Dropped screws and fingers must be kept out of the rails and belt of a sliding table, 300 machines a year. The still cover spans 484 mm between two end plates, whose M3 holes are 110 mm apart and 9 mm above the top of the moving saddle. The saddle runs beneath it, with screw heads standing 3 mm up within 42 mm of the middle; the table's underside is 17 mm above the saddle, on risers 132 mm apart inside. The bed's top edges, 100 mm across, lie 8 mm below the saddle's top, a 12 mm test finger must not pass between bed and cover, and someone may lean on the middle with 100 N.

The section is the same over the whole 484 mm, so it is extruded, sawn and tapped M3 in both ends.

It is an upside-down channel, 120 mm wide and 13 mm high. The skirts end 1 mm above the saddle, which leaves 9 mm to the bed: the saddle passes and the test finger doesn't. Their inner faces are 102 mm apart, just outside the bed, so a screw that falls straight down lands beside it. The top clears the table by 3 mm.

The top is only 2.5 mm thick; the 9 mm thick skirts give the stiffness and hold the end threads. The section's second moment is about 6,800 mm⁴. With 100 N at mid-span it sags 100 x 484³ / (48 x 69,000 x 6,800) = 0.5 mm, half the gap to the saddle. Inside, 8.5 mm remain over the screw heads.

CAD program (FreeCAD, mm):

```python
"""Y cover, the way up it is fitted. x runs along the table's travel, from the cover's middle; z = 0 lies 47 mm below the saddle's top."""

import FreeCAD as App
import Part
from FreeCAD import Vector


def grid(across, along):
    return [(a, b) for a in across for b in along]


def pair(size):
    return (-size / 2, size / 2)


PITCH = {3: 0.5, 4: 0.7, 5: 0.8, 6: 1, 8: 1.25}
BED_L = 484
COVER_W = 120
COVER_Z = (48, 61)
COVER_END_SCREWS = grid(pair(110), (56,))
WAYS = {"+X": Vector(1, 0, 0), "-X": Vector(-1, 0, 0)}


def holes(face, level, points, d, depth):
    return [Part.makeCylinder(d / 2, depth, Vector(level, y, z), WAYS[face] * -1) for y, z in points]


def tapped(face, level, points, m, depth):
    return holes(face, level, points, m, depth) + holes(face, level, points, round(m - PITCH[m], 1), depth + 3 * PITCH[m])


def cover_body():
    """Its skirts leave a gap for the saddle that a finger can't pass."""
    edge, (low, top) = COVER_W / 2, COVER_Z
    body = Part.makeBox(BED_L, COVER_W, top - low, Vector(-BED_L / 2, -edge, low))
    channel = Part.makeBox(BED_L, 2 * (edge - 9), top - 2.5 - low, Vector(-BED_L / 2, -(edge - 9), low))
    body = body.cut(channel)
    for y, z, radius in [(edge, top, 1.5), (edge - 9, low, 1), (edge - 9, top - 2.5, 2)]:
        edges = [e for e in body.Edges
                 if abs(abs(e.CenterOfMass.y) - y) < 1e-3 and abs(e.CenterOfMass.z - z) < 1e-3]
        body = body.makeFillet(radius, edges)
    return body


result = cover_body()
for tool in tapped("+X", BED_L / 2, COVER_END_SCREWS, 3, 8) + tapped("-X", -BED_L / 2, COVER_END_SCREWS, 3, 8):
    result = result.cut(tool)

Part.show(result)
```
